- Anchors the lower loop of an extension spring above a steel deck. The spring's pull sets a gripper's force, so the anchor's height must be adjustable and then stay put.
- Datum: the deck's top surface. The deck is 6 mm thick, with an M3 thread right through at each of two places.
- Spring: 0.6 mm wire, loops 3.1 mm inside, 1.24 N/mm.
- Height of the loop's hold: 15.4 mm at the first place, 12.6 at the second. One piece should serve both.
- Under the second place there is a free hole, 3.4 wide and 4 deep, below the deck.
- Pull: up to 11.2 N, leaning 10 degrees from upright.
- Dry indoor use, 80 pieces a year.

A threaded post gives the adjustment directly: it screws up or down in the deck, and a nut on top locks it. The loop goes through an eye that must keep its direction, so the post is set in half turns. Each is 0.25 mm, or 0.3 N of pull.

The eye's centre lies 0.7 mm under the loop's hold, and the post reaches 20 mm below it. At the higher place 5.3 mm of it is in the deck's thread. At the lower place it comes 2.1 mm out underneath, inside the free hole. The thread begins 7 mm below the eye, which leaves room for the nut at both heights.

At the top the 3 mm bar is flattened to 1.5 mm over 4.5 mm, so that the small loop can close round it. The eye is 1.4 mm for the 0.6 wire. The leaning pull bends the post by 25 N mm above the nut, under 20 MPa.

It is turned from stainless 303, then the flats are milled and the eye drilled.

The model, in OpenSCAD:

```openscad
// Spring post. The origin is the eye's centre, Z up: the deck's top is at Z = -14.7 at the first place and -11.9 at the second.

$fn = 96;

eps = 0.01;

SPRING_POST_D = 3;
SPRING_POST_CHAMFER = 0.4;
SPRING_POST_OVER = 2.2;
SPRING_POST_UNDER = 20;
SPRING_POST_EYE = 1.4;
SPRING_POST_TAB_T = 1.5;  // the flats at the eye
SPRING_POST_TAB_L = 4.5;


// A disc from start to end, with both rims chamfered by c.
module disc(d, start, end, c) {
    rotate_extrude()
        polygon([
            [0, start],
            [d / 2 - c, start],
            [d / 2, start + c],
            [d / 2, end - c],
            [d / 2 - c, end],
            [0, end]
        ]);
}


module post() {
    difference() {
        disc(SPRING_POST_D, -SPRING_POST_UNDER, SPRING_POST_OVER, SPRING_POST_CHAMFER);

        // the flats
        for (side = [0, 1])
            mirror([side, 0, 0])
                translate([SPRING_POST_TAB_T / 2, -2, SPRING_POST_OVER - SPRING_POST_TAB_L])
                    cube([2, 4, SPRING_POST_TAB_L + eps]);

        // the eye
        rotate([0, 90, 0])
            cylinder(d = SPRING_POST_EYE, h = SPRING_POST_D, center = true);
    }
}


post();
```
